In a speedometer, a steel bridge 1.2 mm thick has a 4.5 mm hole on the pointer's axis, and needs a part there that holds an M3 x 0.35 bearing screw, run in from the front to set the pointer spindle's end play. Behind the bridge, whose rear face is the datum, the same part must centre a 0.5 mm thick spring adjuster with a 5.3 mm hole, which lies against the bridge and is turned by hand at the factory, and must hold it there by friction with a wave washer, 10 x 5.3 mm and 0.5 mm thick, working in a gap of 0.7 mm. The spindle's hub begins 3 mm behind the datum, the screw's head stays 2.5 mm or more in front of it, and 20,000 are needed a year.

Three jobs share one axis, so they become steps on one turned piece.

A 5.2 mm shoulder stands against the bridge's rear face and centres the adjuster with 0.1 mm of play. It is 1.2 mm long: 0.5 mm for the adjuster and 0.7 mm for the wave washer. The shoulder takes the staking load, so the washer's gap stays as turned and the adjuster is never pinched. Behind it a 7.8 mm flange, 0.8 mm thick, supports the washer. The piece ends 2 mm behind the bridge, 1 mm short of the spindle's hub.

In front, a 4.4 mm spigot passes through the hole, and its hollow end is rolled over to 5.2 mm. The head is 0.5 mm high and leaves the screw room to move. The rolling calls for a ductile metal, hence brass C260.

The thread runs 3.2 mm, nine turns, which guides the screw well. It is tapped in the same set-up as the outside, so the screw stays on the pointer's axis.

The part in FreeCAD (millimetres):

```python
"""Bearing boss. Its shoulder is staked against the bridge, and leaves room for the spring adjuster (the regulator) and its wave washer.
Z runs to the front, and the datum, the bridge's rear face, lies at z = 40."""

import FreeCAD as App
import Part
from FreeCAD import Vector

SHEET_T = 1.2
BRIDGE_Z = 40
STAKE_H, STAKE_LAP = 0.5, 0.4
WAVE_GAP = 0.7
SCREW_D = 3
BEARING_D = 4.4
BEARING_MOUTH = 3.4
BEARING_SHOULDER_D = 5.2
BEARING_FLANGE_D = 7.8
BEARING_FLANGE_H = 0.8
REGULATOR_T = 0.5
BEARING_Z = BRIDGE_Z - REGULATOR_T - WAVE_GAP - BEARING_FLANGE_H

flange = BEARING_Z + BEARING_FLANGE_H
head = BEARING_D + 2 * STAKE_LAP
stake = BRIDGE_Z + SHEET_T
top = stake + STAKE_H

body = Part.makeCylinder(BEARING_FLANGE_D / 2, BEARING_FLANGE_H, Vector(0, 0, BEARING_Z))
body = body.fuse(Part.makeCylinder(BEARING_SHOULDER_D / 2, BRIDGE_Z - flange, Vector(0, 0, flange)))
body = body.fuse(Part.makeCylinder(BEARING_D / 2, SHEET_T, Vector(0, 0, BRIDGE_Z)))
# hollow end that is rolled over
body = body.fuse(Part.makeCylinder(head / 2, STAKE_H, Vector(0, 0, stake)))
body = body.cut(Part.makeCylinder(SCREW_D / 2, top - BEARING_Z + 2, Vector(0, 0, BEARING_Z - 1)))
body = body.cut(Part.makeCylinder(BEARING_MOUTH / 2, STAKE_H + 1, Vector(0, 0, stake)))

result = body.removeSplitter()
Part.show(result)
```
